A prosthetic thumb turns about an upright axis and bends about a level one. One piece joins the two drives. Datum: the upright axis, at the middle of its drive.

- The level axis lies 25 mm out and 8 mm higher, square to the upright one.
- Each drive's case is a barrel of 21 mm, 12.6 mm wide along its own axis; the piece must hold the axle on both sides of it. Toward its motor, from about 8 mm off the axis, the case widens to 14.6 mm or more, which the piece must clear. The barrels' edges are rounded by at least 0.9 mm, but the upright drive's lid has a square-edged ear, flush with the barrel's end. At 0° of turning it reaches 10.26 mm toward the level axis.
- Torque passes through 4.5 mm square pins with 0.4 mm corners, 16 mm long and centred on the barrels. Screw heads of 6 mm sit on their ends. The pins are pulled out for repair.
- Travel: 70° of turning, 60° of bending. Lugs on both cases stop against the piece.
- Either clutch slips at 4 N m.
- A soft gaiter surrounds it, so no sharp edges. Damp air.
- One per hand, 150 a year.

Two barrels at right angles, each held at both ends, ask for two forks back to back. Each fork is 13 mm wide inside, 0.2 mm clear of the barrel on each side, with legs 3 mm thick. Between the barrels 25 - 21 = 4 mm remain. I put a 2.6 mm web there, with 0.7 mm to spare on both sides. If 4 N m bent it all at one place, a section about 19 mm high would see some 190 MPa.

The pins bear on only 1.5 mm of each leg; outside that the eye is bored to 6.4 mm for the screw heads. With 2 N m a leg the square's edges see about 290 MPa. Nylon or a soft alloy would give way, so I take 420 stainless and harden it. The eyes are closed squares, broached in line.

At 150 a year it is milled from solid, from four sides. In the level fork the inside corners are 2.1 mm, for a 4 mm cutter. In the upright fork that would be too much for the lid's ear: at 0° of turning its edge would lie 1.16 mm and 1.9 mm from the corner's centre, 2.23 mm in all, and foul the piece by 0.13 mm. So that fork's inside corners are 1.1 mm, for a 2 mm cutter; the ear clears them by 0.19 mm.

On the outside the corners of the two outlines are rounded for the gaiter's sake. That alone would leave the edges along the faces square, and they could cut it, so the outer edges are rounded by 0.5 mm all the way round both forks. The edges inside the forks, toward the barrels, are broken by 0.2 mm by hand. The rims of the four screw head seats face the gaiter too; they are drawn square, and are rounded by 0.5 mm by hand.

CAD program (CadQuery, mm):

```python
"""Thumb carrier. Double fork, with closed square eyes for the pins of both thumb axles."""

import cadquery as cq

SQUARE_HOLE = 4.52
SQUARE_CORNER = 0.4
SQUARE_HALF = 8
BARREL_HALF = 6.3
SIDE_PLAY = 0.2
ROTATOR_Z = 54
FLEX_OFFSET = 25
FLEX_Z = 62
CARRIER_HALF, CARRIER_R, CARRIER_WEB, CARRIER_CORNER, HEAD_SEAT_D = 9.5, 5, (11.2, 13.8), 2.1, 6.4
EAR_CORNER, CARRIER_EDGE = 1.1, 0.5  # inside corners that clear the ear of the upright drive's lid; outer edges, round for the gaiter


def profile(corners):
    """A polygon; a third number rounds that corner."""
    flat = [c[:2] for c in corners]
    sketch = cq.Sketch().polygon(flat + flat[:1])
    for x, y, *r in corners:
        if r:
            sketch = sketch.reset().vertices(cq.selectors.NearestToPointSelector((x, y, 0))).fillet(r[0])
    return sketch.reset()


def square_hole():
    """Cutter along z: the square eye with a round head seat at each end."""
    cutter = cq.Workplane("XY").box(SQUARE_HOLE, SQUARE_HOLE, 24).edges("|Z").fillet(SQUARE_CORNER)
    for side in (-1, 1):
        seat = cq.Workplane("XY", origin=(0, 0, side * SQUARE_HALF)).circle(HEAD_SEAT_D / 2).extrude(side * 3)
        cutter = cutter.union(seat)
    return cutter


FLEX_AT = (-FLEX_OFFSET, FLEX_Z - ROTATOR_Z)
FORK_INNER = BARREL_HALF + SIDE_PLAY
CARRIER_END, CARRIER_TOP = -FLEX_OFFSET - CARRIER_R, FLEX_AT[1] + 6
CARRIER_SIDE = [(CARRIER_R, -CARRIER_HALF), (CARRIER_R, -FORK_INNER), (-CARRIER_WEB[0], -FORK_INNER, EAR_CORNER), (-CARRIER_WEB[0], FORK_INNER, EAR_CORNER),
                (CARRIER_R, FORK_INNER), (CARRIER_R, CARRIER_HALF), (-13, CARRIER_HALF, 3), (-22, CARRIER_TOP, 5), (CARRIER_END, CARRIER_TOP, 4),
                (CARRIER_END, FLEX_AT[1] - 5, 5), (-CARRIER_WEB[1], -CARRIER_HALF, 3)]
CARRIER_PLAN = [(x, side * y, *r) for side in (-1, 1) for x, y, *r in
                [(CARRIER_R, 4.6, 4.5), (-3, 5.4, 5), (-CARRIER_WEB[0], CARRIER_HALF, 3), (CARRIER_END, CARRIER_HALF), (CARRIER_END, FORK_INNER), (-CARRIER_WEB[1], FORK_INNER, CARRIER_CORNER)][::side]]

plan = cq.Workplane("XY", origin=(0, 0, -20)).placeSketch(profile(CARRIER_PLAN)).extrude(40)
part = (
    cq.Workplane("XZ", origin=(0, CARRIER_HALF, 0))
    .placeSketch(profile(CARRIER_SIDE))
    .extrude(2 * CARRIER_HALF)
    .intersect(plan)
)
# the outer edge is one smooth line round both forks, and the fillet follows it from the tip
part = part.edges(cq.selectors.NearestToPointSelector((CARRIER_R, 0, CARRIER_HALF))).fillet(CARRIER_EDGE)

part = part.cut(square_hole())
part = part.cut(square_hole().rotate((0, 0, 0), (1, 0, 0), 90).translate((FLEX_AT[0], 0, FLEX_AT[1])))

result = part
```
